- Carries heat from a power converter into an aluminium heat sink.
- The converter's flat base is 110 x 35.5 mm with 2 mm corners. Datum: its centre.
- Two M3 screws, 50 mm either side of the centre on the long axis, pull it down onto the sink.
- Both faces are flat but as machined or extruded, so small gaps remain between them.
- Heat: allow 70 W for each converter, with no more than 5 K lost across the joint.
- It must be replaceable in the field without cleaning off paste.
- 4,000 a year.

Bare metal faces would touch only at their high spots, and paste is ruled out by field service. A soft silicone pad fills the gaps and peels off.

Thickness is the real choice. The pad is 0.5 mm and is squeezed to 0.4 mm, which leaves 0.1 mm to take up unevenness. With a filled grade of 3 W/m K, the drop is 70 × 0.0004 / (3 × 0.0039) = 2.4 K, about half of what is allowed. At 1 mm squeezed thickness it would be 6 K, which is too much.

The outline is that of the converter's base, so all of it conducts. Two 3.4 mm holes let the screws through. The sink has no studs to hold the pad, so the screws are put through the converter first, and their tips keep the pad in place while the converter is set down.

It is cut from sheet with a rule die.

The model, in build123d:

```python
"""Brick pad."""

import math
from functools import cache
from build123d import *

M3_CLEAR = 3.4
BRICK = (110, 35.5, 9.4)
BRICK_HOLES = 100
BRICK_PAD = (0.5, 0.4)


def sin(degrees):
    return math.sin(math.radians(degrees))


def tan(degrees):
    return math.tan(math.radians(degrees))


def outline(plane, corners):
    """A face through corners (x, y) or (x, y, radius)."""
    points, ends = [Vector(c[0], c[1]) for c in corners], []
    for k, corner in enumerate(corners):
        here, radius = points[k], corner[2] if len(corner) > 2 else 0
        back, on = (points[k - 1] - here).normalized(), (points[(k + 1) % len(points)] - here).normalized()
        half = back.get_angle(on) / 2
        ends.append((here + back * radius / tan(half), here + (back + on).normalized() * (radius / sin(half) - radius), here + on * radius / tan(half)) if radius else (here,))
    edges = []
    for k, end in enumerate(ends):
        if len(end) == 3:
            edges.append(Edge.make_three_point_arc(*end))
        edges.append(Edge.make_line(end[-1], ends[(k + 1) % len(ends)][0]))
    return plane.location * Face(Wire(edges))


def oblong(x0, x1, y0, y1, radius=0):
    return [(x0, y0, radius), (x1, y0, radius), (x1, y1, radius), (x0, y1, radius)]


def centred(width, height, radius=0, x=0, y=0):
    return oblong(x - width / 2, x + width / 2, y - height / 2, y + height / 2, radius)


def brick_pad_outline():
    return centred(*BRICK[:2], 2)


@cache
def make_brick_pad():
    with BuildPart() as pad:
        extrude(outline(Plane.XY, brick_pad_outline()), BRICK_PAD[0])
        with GridLocations(BRICK_HOLES, 0, 2, 1):
            Hole(M3_CLEAR / 2)
    return pad.part


result = make_brick_pad()
```
